- Rear support of a horizontal steam chamber; a stiff plate bolted to the same base holds the front.
- Datum: chamber axis, and the mid-plane of the front support (y = 0).
- Chamber shell: stainless, 251 mm outside, ending at y = 384. The support is welded to it.
- Base floor: 206.5 mm below the axis, with M6 bolts at x ±70, y 387.
- A drain elbow, 20 mm across, hangs under the shell at y 346, and the valve beside it reaches back to y 361. Behind, the live tabs of the steam generator's cut-out reach forward to y 425, and their plugs and wires need 20 mm more. Keep between y 363 and 405.
- Load: about 100 N from vessel, rack and instruments (estimate).
- The shell heats by some 115 K each cycle while the base stays cool.
- It also carries the vessel's M4 earth stud, pressed into a 4 mm hole.
- Yearly need: 3,000.

Weight is the small problem here; growth is the larger one. Over 369 mm the shell lengthens by 369 × 17×10⁻⁶ × 115 = 0.7 mm each cycle, and the front support does not give. This one must bend.

I make it from 2 mm 304 sheet, laser-cut and folded, which welds to the shell without mixing steels. Between shell and floor the plate is 81 mm high. Bent by 0.7 mm with both ends held, it sees about 3 × 193,000 × 2 × 0.72 / 81² = 127 MPa. A 5 mm plate would see over 300 MPa.

The plate is 190 mm wide, with an arc of 125.5 mm radius that holds the shell over nearly 90°. A 30 mm foot turns rearward, away from the drain elbow, and has two 6.6 mm holes for the bolts. The earth stud sits low at one side, near the base.

The model, in build123d:

```python
"""Cradle.

The solid's origin lies on the chamber's axis, at the rear face of the upright plate (y 371 in the brief); its y points up and its z to the front.
The constants count y from 16 mm in front of the brief's datum, and heights from 246 mm below the axis.
"""

from build123d import *

DEPTH = 590
BOTTOM = 38
AXIS_Z = 246
SKIN = 1
BASE_T = 1.5
FLOOR = BOTTOM + BASE_T
BORE_R = 123.5
SHELL_T = 2
SHELL_R = BORE_R + SHELL_T
HEADER_LEG_X = 70
CRADLE_Y, CRADLE_W, CRADLE_T, CRADLE_FOOT = 385, 190, 2, 30
DOWN = (0, 0, -1)
FORE = (0, -1, 0)
AFT = (0, 1, 0)
EAST = (1, 0, 0)
CUT = Mode.SUBTRACT


def seat(point, way, x_dir=None):
    """The place of a piece whose z points along way."""
    return Plane(point, x_dir=x_dir, z_dir=way).location


def facing(x, y, z):
    """An upright place whose z points to the user."""
    return seat((x, y, z), FORE, EAST)


CRADLE_AT = facing(0, CRADLE_Y + CRADLE_T, AXIS_Z)
EARTHS = [(facing(172, DEPTH, 360), SKIN), (seat((82, CRADLE_Y, 70), AFT, EAST), CRADLE_T)]  # studs of cabinet and vessel, with their sheet
CRADLE_BOLTS = [seat((x, CRADLE_Y + 18, BOTTOM), DOWN) for x in (-HEADER_LEG_X, HEADER_LEG_X)]


def rod(d, start, end, mode=Mode.ADD):
    """A round along z."""
    with Locations((0, 0, (start + end) / 2)):
        Cylinder(d / 2, abs(end - start), mode=mode)


def drill(place, seats, d, depth=5):
    """Holes in the piece that stands at place, under each of the seats."""
    with Locations(*[place.inverse() * s for s in seats]):
        rod(d, -depth, depth, CUT)


def pan(xs, ys, t, flanges):
    """Folded sheet, outside xs by ys, inside radius t. A flange: edge, height (minus: downward), from, to."""
    edges = {"x0": xs[0], "x1": xs[1], "y0": ys[0], "y1": ys[1]}
    inward = {edge: 1 if edge[1] == "0" else -1 for edge in edges}
    x0, x1, y0, y1 = [v + inward[edge] * 2 * t * any(f[0] == edge for f in flanges) for edge, v in edges.items()]
    with BuildPart() as sheet:
        with Locations((x0, y0)):
            Box(x1 - x0, y1 - y0, t, align=Align.MIN)
        for edge, height, start, end in flanges:
            out, rise = -inward[edge], 1 if height > 0 else -1
            with BuildSketch(Plane.XZ.offset(-end) if edge[0] == "x" else Plane.YZ.offset(start)):
                with Locations((edges[edge] - out * 2 * t, t / 2 + rise * 1.5 * t)):
                    Circle(2 * t)
                    Circle(t, mode=CUT)
                    with Locations((out * t, -rise * t)):
                        Rectangle(2 * t, 2 * t, mode=Mode.INTERSECT)
                    with Locations((out * 1.5 * t, height / 2 - rise * t)):
                        Rectangle(t, abs(height) - 2 * t)
            extrude(amount=end - start)
    return sheet.part


with BuildPart() as cradle:
    add(pan((-CRADLE_W / 2, CRADLE_W / 2), (FLOOR - AXIS_Z, -90), CRADLE_T, [("y0", -CRADLE_FOOT, -CRADLE_W / 2, CRADLE_W / 2)]))
    Hole(SHELL_R)
    drill(CRADLE_AT, CRADLE_BOLTS, 6.6)
    drill(CRADLE_AT, [EARTHS[1][0]], 4)

result = cradle.part
```
